Far lower side member of a generator set's frame; outdoors, 200 a year. x runs from one canopy corner to 3,000, z from the ground, depth from the wall's outer face. Doors start at z 189. The frame's end members cross its ends, with their webs at x 2 to 7 and 2,993 to 2,998; it stops 1 short of them for the weld. Panels 2 thick lap it, with M10 bolts at x 32, 142, 550 and mirrored (z 35, 150); x 312, 382 and mirrored (z 92.5); x 662, 2,155, 2,248, 2,338 (z 150). Forks enter at x 905 and 2,095, through tunnels 196 wide and 85 high; M10 bolts at 0 and ±78 from each, z 110; M20 anchors at ±70, depth 42. Drain stubs of 30 pass at x/z 760/100, 1,530/100, 1,800/54. A lock cam on an axis at x 1,712, depth 20, reaches 40 toward x 0 at z 166 to 178; its keeper has M5 screws at x 1,644 and 1,659, z 168. Lifted, each end carries 1.5 kN over 905 mm.

The rail is a wall to bolt to and a foot to stand on, so I fold a channel from 5 mm S235: web 185 high, flanges 70 deep. The laser cuts openings and bolt holes in the flat. The two M5 holes are drilled and tapped after bending, as 5 mm of steel holds their thread.

The fork openings are the weak section. They cut the web up to z 85 and only 12 mm into the lower flange. The rest of that flange runs on across the opening, carries the anchor holes and leaves 80 for the fork. Lifted, the moment there is 1.5 kN × 0.905 / 2 = 0.68 kN m. The web and top flange above the opening, less a bolt hole, have a modulus of about 10.4 cm³, so the stress is 65 MPa.

A notch 58 long and 21 deep in the top edge lets the cam in. Bolt holes are 11, stub holes 30.4.

The part in CadQuery (millimetres):

```python
"""Far base rail."""

import cadquery as cq

LENGTH = 3000
SKIN = 2
BEND_RADIUS = {0.8: 1, 1.5: 1.5, 2: 2, 3: 3, 4: 5, 5: 6, 6: 8, 8: 10, 10: 12}  # inside, by thickness
CLEAR = {4: 4.5, 5: 5.5, 6: 6.6, 8: 9, 10: 11, 12: 13.5, 16: 17.5}  # ISO 273, medium
SHEET_THREAD = 5
RAIL_H, RAIL_FLANGE, RAIL_T = 185, 70, 5  # flange and thickness
RAIL_WEB, RAIL_EDGE = SKIN + RAIL_T, SKIN + RAIL_FLANGE  # depths from the skin
BOLT_ROWS = (35, 150)
CORNER_BOLTS = (32, 142)
PANEL_BOLT = 550
JAMB_BOLTS = (662, 752, 845)
CROSS_X = 347
CROSS_PITCH = 70
FORK_X, FORK_W, FORK_H = 905, 196, 85
FORK_BOLT_Z = 110
FORK_PITCH = 78
ANCHOR_D, ANCHOR_PITCH, FLANGE_LINE = 22, 140, 42
OPENING = (698, 2102)
ROD_X = 1712
ROD_DEPTH = 20
CAM_R = 12
CAM_REACH = 40
KEEPER_MOUTH = (28, 21)
KEEPER_SCREWS = (-68, -53)
KEEPER_LINE = 17
WELL_X = 1800
DRAIN_Z = 54
ENGINE_X = 1720
SUMP_DRAIN, DRAIN_STUB, DRAIN_PLAY = (-190, 125, -290), (30, 28), 0.4
DRAINS = {"oil": (ENGINE_X + SUMP_DRAIN[0], 100), "coolant": (760, 100), "fuel": (WELL_X, DRAIN_Z)}  # x and z of the outlets in the far base rail


def about(size, middle=0):
    return middle - size / 2, middle + size / 2


def row(pitch, count, middle=0):
    return [middle + (k - (count - 1) / 2) * pitch for k in range(count)]


def bend_zone(t):
    return BEND_RADIUS[t] + t


def web_holes(d, places):
    """Cutters for round holes in the web, at (x, z)."""
    return cq.Workplane("XZ").pushPoints(places).circle(d / 2).extrude(RAIL_WEB)


def panel_bolts(width):
    """A corner panel's bolts in one rail: from the corner, and from the rail's outer flange."""
    pairs = [(x, z) for x in (*CORNER_BOLTS, PANEL_BOLT) for z in BOLT_ROWS]
    return pairs + [(x, RAIL_H / 2) for x in about(CROSS_PITCH, CROSS_X)] + [(x, BOLT_ROWS[1]) for x in JAMB_BOLTS if x < width]


FORKS = (FORK_X, LENGTH - FORK_X)
FORK_BOLTS = [(x, FORK_BOLT_Z) for fork in FORKS for x in row(FORK_PITCH, 3, fork)]
RAIL_BOLTS = panel_bolts(OPENING[0]) + [(LENGTH - x, z) for x, z in panel_bolts(LENGTH - OPENING[1])]


def side_rail():
    """The channel with the panels' bolt holes, and the notch for the lock's cam."""
    end = RAIL_WEB + 1
    length = LENGTH - 2 * end
    inside = (
        cq.Workplane("XY", origin=(end, -RAIL_EDGE, RAIL_T))
        .box(length, RAIL_FLANGE - RAIL_T, RAIL_H - 2 * RAIL_T, centered=False)
        .edges("|X and >Y")
        .fillet(BEND_RADIUS[RAIL_T])
    )
    notch = (
        cq.Workplane("XZ", origin=(ROD_X - CAM_REACH - 3, 0, RAIL_H - KEEPER_MOUTH[1]))
        .rect(CAM_REACH + CAM_R + 6, KEEPER_MOUTH[1], centered=False)
        .extrude(ROD_DEPTH + CAM_R)
    )
    return (
        cq.Workplane("XY", origin=(end, -RAIL_EDGE, 0))
        .box(length, RAIL_FLANGE, RAIL_H, centered=False)
        .edges("|X and >Y")
        .fillet(bend_zone(RAIL_T))
        .cut(inside)
        .cut(notch)
        .cut(web_holes(CLEAR[10], RAIL_BOLTS))
        .cut(web_holes(SHEET_THREAD, [(ROD_X + x, RAIL_H - KEEPER_LINE) for x in KEEPER_SCREWS]))
    )


def make_base_rail(drains=()):
    fork_pockets = (
        cq.Workplane("XZ")
        .pushPoints([(x, 0) for x in FORKS])
        .rect(FORK_W, 2 * FORK_H)
        .extrude(SKIN + bend_zone(RAIL_T) + 1)
        .edges("|Y")
        .fillet(BEND_RADIUS[RAIL_T])
    )
    anchors = (
        cq.Workplane("XY")
        .pushPoints([(x, -FLANGE_LINE) for fork in FORKS for x in about(ANCHOR_PITCH, fork)])
        .circle(ANCHOR_D / 2)
        .extrude(RAIL_T)
    )
    rail = side_rail().cut(fork_pockets).cut(web_holes(CLEAR[10], FORK_BOLTS)).cut(anchors)
    if drains:
        rail = rail.cut(web_holes(DRAIN_STUB[0] + DRAIN_PLAY, drains))
    return rail


result = make_base_rail(list(DRAINS.values()))
```
